- Forms the short side of a table cart's top frame, front and rear. 200 a year.
- The side rails are hollow, 40 wide and 80 high, with outer faces 1,070 apart. Their tops are 417 above the floor, and the frame's top must be level all round.
- A leg stands under each end, 80 across the cart and 40 along it, flush with the frame's outer corner, its top 337 above the floor.
- A deck sheet is bonded on top, and edging lies along the outside.
- A small plate with a stop peg goes on the middle of the front one's outer face.
- Worst load: a 430 kg pallet set down end first, half its weight spread along this rail.
- The frame is powder coated, and no open tube ends may collect dirt.

Hollow section like the side rails' makes a level frame with simple joints: S235, 40 × 80 with a 2 mm wall, sawn to 1,070 over its outer face.

Half the pallet is about 2,150 N over the 910 mm between the legs. That gives 2,150 × 0.91/8 = 245 N m. The section modulus is about 9,300 mm³, so the stress is about 26 MPa, and the wall needn't be thicker.

Both ends are mitred at 45°. The rails then close each other's ends, with no caps to make, and each corner comes to stand over a leg.

Welding closes both ends of the tube. A 5 mm hole in the middle of the inner wall lets hot air out during welding, and it can't be seen from outside. The outer face stays plain for the peg's plate.

CAD program (CadQuery, mm):

```python
"""End rail. The origin lies in the middle of the tube, 377 above the floor; the outer face looks to -y."""

import cadquery as cq

CART_W = 1100
OVERHANG = 15
TUBE_H, TUBE_W, TUBE_WALL, TUBE_R = 80, 40, 2, 4
CART_X = CART_W / 2 - OVERHANG
VENT_D = 5  # lets the air out of a tube while it is welded

length = 2 * CART_X
width = TUBE_W
height = TUBE_H
mitred = True

bore = (
    cq.Workplane("XY")
    .box(length, width - 2 * TUBE_WALL, height - 2 * TUBE_WALL)
    .edges("|X")
    .fillet(TUBE_R - TUBE_WALL)
)
section = cq.Workplane("XY").box(length, width, height).edges("|X").fillet(TUBE_R).cut(bore)

if mitred:
    mitre = (
        cq.Workplane("XY")
        .polyline([
            (length / 2 + 1, -width / 2 - 1),
            (length / 2 - width - 1, width / 2 + 1),
            (-length / 2 + width + 1, width / 2 + 1),
            (-length / 2 - 1, -width / 2 - 1),
        ])
        .close()
        .extrude(height, both=True)
    )
    section = section.intersect(mitre)

vent = (
    cq.Workplane("XZ", origin=(0, width / 2, 0))
    .circle(VENT_D / 2)
    .extrude(2 * TUBE_WALL, both=True)
)

result = section.cut(vent)
```
